Design the neck that joins an upper sensor housing to a lower one at a robot's front corner. Measure from the middle of its top face.
- Above: a flat housing floor, with three M5 screws coming down on a 30 mm radius at 100°, 180° and 260° (0° is rearward), and a 13 mm cable hole in the middle.
- Below: the lower housing's flat top, 58 mm down, with three M5 screws coming up at the same places.
- Two 3 mm leads pass through.
- Behind: a 250 mm tyre, wider than the neck's overlap with it. At the top of its travel its axis is 130 mm behind and 138 mm below the datum. It must never touch.
- Load: the lower housing weighs up to 1 kg; allow 100 N any way, 120 mm down.
- Outdoors. 80 a year, for left and right corners alike.

A round neck is a lathe job, so I turn it from 6061-T6: Ø84, with a Ø96 collar at the top that spreads the load on the housing's floor. The 100 N at 120 mm gives 12 N m, which three M5 threads, 12 mm deep at each end, carry easily.

The tyre decides the rest. A plain cylinder's lower rear edge would be only 119 mm from the tyre's axis at full travel, inside its 125 mm radius. A 45° bevel, starting 20 mm behind the centre at the bottom face, brings the nearest metal to 134 mm, which leaves 9 mm. The screws keep to the front and sides, clear of that cut.

Inside, a Ø48 bore runs 50 mm down from the top and takes out about 0.24 kg. The last 8 mm narrows to Ø36, so the bevel doesn't break through and the lower joint keeps a broad face. The piece is symmetrical side to side and fits both corners.

CAD program (CadQuery, mm):

```python
"""Pod neck."""

import math
import cadquery as cq

NECK_D, NECK_H, NECK_BORE, NECK_SCREW_R, NECK_SCREW_ANGLES = 84, 58, 36, 30, (100, 180, 260)
NECK_RELIEF = (48, -50)
UP = 1
DOWN = -1
PITCH = {3: 0.5, 4: 0.7, 5: 0.8, 6: 1.0, 8: 1.25}


def polar(r, angle, z=0):
    return (r * math.cos(math.radians(angle)), r * math.sin(math.radians(angle)), z)


def holes(points, z, way, d, depth):
    """Holes that start at points on height z and run along way."""
    return cq.Workplane("XY", origin=(0, 0, z)).pushPoints(points).circle(d / 2).extrude(way * depth)


def tapped(points, z, way, d, depth):
    """Blind threads, with the tap drill two and a half pitches deeper."""
    drill = holes(points, z, way, round(d - PITCH[d], 1), depth + 2.5 * PITCH[d])
    return holes(points, z, way, d, depth).union(drill)


NECK_SCREWS = [polar(NECK_SCREW_R, a) for a in NECK_SCREW_ANGLES]
NECK_BEVEL = [(20, -NECK_H), (50, -NECK_H), (50, 30 - NECK_H)]

r = NECK_D / 2
part = (
    cq.Workplane("XZ")
    .polyline([(NECK_BORE / 2, -NECK_H), (r, -NECK_H), (r, -15), (r + 6, -9), (r + 6, 0), (NECK_BORE / 2, 0)])
    .close()
    .revolve(360, (0, 0), (0, 1))
)
part = part.cut(holes([(0, 0)], 0, DOWN, NECK_RELIEF[0], -NECK_RELIEF[1]))
part = part.cut(cq.Workplane("XZ").polyline(NECK_BEVEL).close().extrude(r, both=True))  # room for the tyre as it rises
part = part.cut(tapped(NECK_SCREWS, 0, DOWN, 5, 12))
part = part.cut(tapped(NECK_SCREWS, -NECK_H, UP, 5, 12))

# Holes toward the z axis, from radius r
for angle in (-65, 65):
    side = cq.Plane(origin=polar(r, angle, -22), xDir=(0, 0, 1), normal=polar(1, angle))
    part = part.cut(cq.Workplane(side).circle(4.5 / 2).extrude(-3))

result = part
```
